A hand knob on a transformer's cover selects one of five voltage taps. Its shaft carries this gear, which drives a sliding rack in the oil below. Heights are from the board on which the rack slides.

- The rack is glass-epoxy laminate 8 mm thick, with teeth of module 2 and 20° pressure angle. Its pitch line is 21 mm from the shaft's axis.
- Each 60° of the knob must move the rack 22 mm.
- The steel shaft is 15.94 mm in diameter and is free for fastening up to 87 mm above the board.
- A post's surface stands 30 mm from the shaft's axis.
- The knob takes 3 N m, a few times a year.
- The gear must run freely from -45 to 100 °C, and shed no grit into the oil.
- 400 a year.

The rack's pitch line calls for 42 / 2 = 21 teeth, and 60° then moves it 21 × π / 3 = 21.99 mm. The tips reach 23 mm, clear of the post.

The tooth force is 3 / 0.021 = 143 N. The toothed face runs from 0.5 to 10 mm above the board, so it doesn't rub and meets 7.5 mm of the rack. Root stress is about 143 / (7.5 × 2 × 0.33) = 29 MPa, which suits free-cutting brass. Brass also runs quietly on laminate and can't rust. The teeth are thinned for 0.2 mm of backlash, so that the pair doesn't bind.

Above the teeth, a hub 28 mm in diameter rises to 27 mm. It has a 4 mm cross hole for a spring pin through the shaft. The hub is smaller than the 37 mm root circle, so the hob runs out over it freely. The blank is turned and bored to 16 mm before hobbing.

The part in CadQuery (millimetres):

```python
"""Tap pinion."""

import math
import cadquery as cq

CHAMFER = 0.5
MODULE, TEETH, PRESSURE_ANGLE, BACKLASH = 2, 21, 20, 0.2
PINION_R = MODULE * TEETH / 2
SHAFT_D = 16
CROSS_PIN_D = 4
KNOB_W = 28
PINION_FACE, PINION_HUB_H, PINION_PIN_Z = (0.5, 10), 27, 19


def polar(radius, degrees):
    return radius * math.cos(math.radians(degrees)), radius * math.sin(math.radians(degrees))


def chamfered_hole(diameter, start, end):
    r, c = diameter / 2, CHAMFER
    profile = [(0, start), (r + c, start), (r, start + c), (r, end - c), (r + c, end), (0, end)]
    return cq.Workplane("XZ").polyline(profile).close().revolve(360, (0, 0, 0), (0, 1, 0))


def pinion_outline(plane):
    base = PINION_R * math.cos(math.radians(PRESSURE_ANGLE))
    root, tip = PINION_R - 1.25 * MODULE, PINION_R + MODULE

    def involute(radius):
        angle = math.acos(base / radius)
        return math.degrees(math.tan(angle) - angle)

    foot = 90 / TEETH - math.degrees(BACKLASH / 2 / PINION_R) + involute(PINION_R)
    radii = [base + (tip - base) * (k / 5) ** 2 for k in range(6)]
    step = 360 / TEETH
    sketch = plane.moveTo(*polar(root, 180 - foot))
    for k in range(TEETH):
        middle = 180 + 360 * k / TEETH
        rising = [polar(r, middle - (foot - involute(r))) for r in radii]
        falling = [polar(r, middle + (foot - involute(r))) for r in reversed(radii)]
        sketch = (
            sketch.lineTo(*rising[0])
            .spline(rising[1:], includeCurrent=True)
            .threePointArc(polar(tip, middle), falling[0])
            .spline(falling[1:], includeCurrent=True)
            .lineTo(*polar(root, middle + foot))
            .threePointArc(polar(root, middle + step / 2), polar(root, middle + step - foot))
        )
    return sketch.close()


gear = pinion_outline(cq.Workplane("XY", origin=(0, 0, PINION_FACE[0]))).extrude(PINION_FACE[1] - PINION_FACE[0])

hub = (
    cq.Workplane("XY", origin=(0, 0, PINION_FACE[1]))
    .circle(KNOB_W / 2)
    .extrude(PINION_HUB_H - PINION_FACE[1])
    .faces(">Z")
    .edges()
    .chamfer(CHAMFER)
)

cross_pin = (
    cq.Workplane("YZ")
    .center(0, PINION_PIN_Z)
    .circle(CROSS_PIN_D / 2)
    .extrude(KNOB_W, both=True)
)

result = (
    gear.union(hub)
    .cut(chamfered_hole(SHAFT_D, PINION_FACE[0], PINION_HUB_H))
    .cut(cross_pin)
)
```
